A gauze basket stands above the lamp's glass, and this ring must hold its foot and centre the parts round it. Heights are from the underside of the gauze's flange.

The flange is 57.6 mm across and 0.8 mm thick. The basket's hem is 48.4 mm across and rises to 5 mm. From above, a wave spring, 60 mm outside and 52.4 mm inside, presses with 135 N and needs a flat seat and centring. Over it lies a cage plate with a 52 mm bore, between 2.9 and 5.9 mm. Below are another ring, 59.8 mm across, and the glass, 60 mm across, its top edge at −3.0. Both need to be kept roughly central. When the lamp is closed, the cage's lower ring, with a 64 mm bore, passes down over all of this.

The gauze can reach 300 °C, and soot and damp are normal. Plan for 8,000 a year.

One thin pressing can grip the hem, seat the spring and centre the glass. I draw it in two stages from 0.46 mm C260 brass, then trim, pierce and blacken it.

The neck is 50.8 mm across. The spring sits round it with 0.8 mm of clearance, and the neck enters the cage plate's bore with 0.6 mm all round. Its top edge turns in to a 48.4 mm bore at 5 mm height, where it is crimped on the gauze's hem.

The flat flange lies directly on the gauze's flange, so the spring's 135 N clamps the gauze through it. Outside, a skirt 62.4 mm across hangs to −9.2 mm. It covers the joint and the top 6.2 mm of the glass, with 0.74 mm of clearance all round, and lets the cage's 64 mm bore pass with 0.8 mm all round. Inside bend radii are 1 mm, about two thicknesses.

CAD program (CadQuery, mm):

```python
"""Outer foot ring."""

import cadquery as cq

BRASS_T, BRASS_R = 0.46, 1  # sheet and inside radius of the thin brass pressings
CUP_R = 31.2
BAND_H = 10.5
GAUZE_WIRE = 0.4
OUTER_GAUZE = (24.2, 20.3, 94.5)  # radius at foot and top, height
HEM_H = 5
HEM_T = 2 * GAUZE_WIRE
NECK_OUT = 1.2
FOOT_TOP = HEM_T + BRASS_T

neck_r = OUTER_GAUZE[0] + NECK_OUT
bend_r = BRASS_R + BRASS_T  # outside radius of a bend

result = (
    cq.Workplane("XZ")
    # outer skin, from the turned-in edge down to the rim of the band
    .moveTo(0, HEM_H)
    .lineTo(neck_r - bend_r, HEM_H)
    .tangentArcPoint((bend_r, -bend_r))
    .lineTo(neck_r, FOOT_TOP + BRASS_R)
    .tangentArcPoint((BRASS_R, -BRASS_R))
    .lineTo(CUP_R - bend_r, FOOT_TOP)
    .tangentArcPoint((bend_r, -bend_r))
    .lineTo(CUP_R, FOOT_TOP - BAND_H)
    # inner skin, back up
    .lineTo(CUP_R - BRASS_T, FOOT_TOP - BAND_H)
    .lineTo(CUP_R - BRASS_T, FOOT_TOP - bend_r)
    .tangentArcPoint((-BRASS_R, BRASS_R))
    .lineTo(neck_r + BRASS_R, FOOT_TOP - BRASS_T)
    .tangentArcPoint((-bend_r, bend_r))
    .lineTo(neck_r - BRASS_T, HEM_H - bend_r)
    .tangentArcPoint((-BRASS_R, BRASS_R))
    .lineTo(0, HEM_H - BRASS_T)
    .close()
    .revolve(360, (0, 0), (0, 1))
    .faces(">Z")
    .workplane(origin=(0, 0, HEM_H))
    .hole(2 * OUTER_GAUZE[0])
)
```
